We need the piece that joins a cable chain to a travelling carriage and tows it. Take the carriage's upright face as y = 0, the chain's middle as x = 0 and the underside of the chain's end link as z = 0.

The face has two M8 threads, 20 deep, at x ±30, z −30. Cables enter a window in it that starts at z +8, so stay below that. The end link is 120 wide and 90 long and starts at the face. It has M8 threads in its underside at x ±51.5, y 35 and 75. A strap ties the cables down through two slots in the link, at y 55, within x ±21, and must be threaded from below.

The chain's free run tips the link down with up to 60 Nm at the face, and towing adds about 150 N. Indoors, dusty. 300 a year.

The part is a shelf under the end link with a leg down the carriage's face, so one bend does it. It is laser cut from 5 mm S235, bent to an inner radius of 5 and painted.

The shelf is 136 wide, 8 more than the link on each side, and as long as the link, 90. The leg hangs 70 down, which puts 40 mm between the M8 screws and its lower edge. The 60 Nm thus pull the two screws with only 1.5 kN together.

An opening of 56 × 24 under the strap slots leaves room to thread the strap. It is also the weakest place, with 80 mm of sheet left. Even with the full moment there, 60,000 / (80 × 5² / 6) = 180 MPa, under the 235 MPa yield. Sheet of 4 mm would reach 281 MPa. All six screw holes are 9 mm, which gives the M8 screws some play for lining up.

The model, in CadQuery:

```python
"""Towing bracket, drawn where it sits on the machine: the brief's zero point lies at x 576, y -420, z 272, with the axes pointing the same way."""

import cadquery as cq

CLEAR = {3: 3.4, 4: 4.5, 5: 5.5, 6: 6.6, 8: 9, 10: 11, 12: 13.5, 16: 17.5, 24: 28}

DRIVE_FRONT = -420
CHAIN_X, CHAIN_LOW, CHAIN_RADIUS, CHAIN_HALF, CHAIN_HIGH = 576, 44, 135, 60, 42
CHAIN_LINK = 90
CHAIN_SIDE = 17
CHAIN_TOP = CHAIN_LOW + 2 * CHAIN_RADIUS
TOW_SHEET, TOW_HALF, TOW_SEAT, COMB = 5, CHAIN_HALF + 8, CHAIN_TOP - CHAIN_HIGH, DRIVE_FRONT + 55
TOW_PATH = [(DRIVE_FRONT + CHAIN_LINK, TOW_SEAT), (DRIVE_FRONT, TOW_SEAT), (DRIVE_FRONT, TOW_SEAT - 70)]
TOW_SCREWS = [(CHAIN_X - 30, TOW_SEAT - 30), (CHAIN_X + 30, TOW_SEAT - 30)]
END_LINK_HOLES = [(CHAIN_X + hand * (CHAIN_HALF - CHAIN_SIDE / 2), y) for hand in (-1, 1) for y in (COMB - 20, COMB + 20)]

# Bent sheet
inner_bend = (DRIVE_FRONT + TOW_SHEET, TOW_SEAT - TOW_SHEET)
bracket = (
    cq.Workplane("YZ", origin=(CHAIN_X - TOW_HALF, 0, 0))
    .polyline([
        *TOW_PATH,
        (inner_bend[0], TOW_PATH[2][1]),
        inner_bend,
        (TOW_PATH[0][0], inner_bend[1]),
    ])
    .close()
    .extrude(2 * TOW_HALF)
    .edges("|X and <Y and >Z")
    .fillet(2 * TOW_SHEET)
    .edges(cq.selectors.NearestToPointSelector((CHAIN_X, *inner_bend)))
    .fillet(TOW_SHEET)
)

# Screw holes in the front, end link holes in the top
bracket = (
    bracket
    .copyWorkplane(cq.Workplane("XZ", origin=(0, DRIVE_FRONT, 0)))
    .pushPoints(TOW_SCREWS)
    .hole(CLEAR[8], TOW_SHEET)
    .copyWorkplane(cq.Workplane("XY", origin=(0, 0, TOW_SEAT)))
    .pushPoints(END_LINK_HOLES)
    .hole(CLEAR[8], TOW_SHEET)
)

# Window for the comb
window = (
    cq.Workplane("XY", origin=(CHAIN_X, COMB, TOW_SEAT - TOW_SHEET))
    .rect(56, 24)
    .extrude(TOW_SHEET)
    .edges("|Z")
    .fillet(5)
)

result = bracket.cut(window)
```
